Two small ball bearings on an encoder's hollow hub are pushed together to take out their play, and something must then keep them so. The hub's seat is 9.97 mm in diameter, has a 1 mm wall and stands 1.4 mm out of the front bearing, with a 0.2 mm chamfer at its end. That bearing's inner ring has a face from 10 to 11.6 mm in diameter; its outer ring, which stands still, begins at 12 mm. The axial load is under 5 N, the speed up to 5000 rpm and the temperature up to 110 °C. The yearly need is 50,000.

A snap ring could only sit at one fixed place, while the right position differs from one bearing pair to the next; a thread would cut into the hub's 1 mm wall. A plain ring that is glued where it comes to rest has neither fault.

Its bore is 10 mm, so 0.03 mm is left for the adhesive. It is 1.4 mm long and uses all of the hub that stands out. Less the ring's 0.1 mm edge at the bearing and the hub's 0.2 mm chamfer at the other end, the glued area is π × 10 × 1.1 = 35 mm², and 5 N gives only 0.14 MPa.

The outside is 11.6 mm. It covers the whole face of the inner ring and stays 0.2 mm clear of the outer one all round. I turn it from brass C360 bar, which cuts cleanly at this size.

The model, in CadQuery:

```python
"""Hub collar."""

import cadquery as cq

ENCODER_BEARING = (10, 15, 4)
HUB_COLLAR_D = 11.6
HUB_COLLAR_L = 1.4


def ring_profile(bore, outside, length, edge):
    return [(bore + 2 * edge, 0), (outside - 2 * edge, 0), (outside, edge), (outside, length - edge), (outside - 2 * edge, length),
            (bore + 2 * edge, length), (bore, length - edge), (bore, edge)]


def revolved(points):
    """A solid from a half section of (diameter, z) points, revolved about z."""
    return (
        cq.Workplane("XZ")
        .polyline([(d / 2, z) for d, z in points])
        .close()
        .revolve(360, (0, 0, 0), (0, 1, 0))
    )


HUB_COLLAR = ring_profile(ENCODER_BEARING[0], HUB_COLLAR_D, HUB_COLLAR_L, 0.1)

result = revolved(HUB_COLLAR)
```
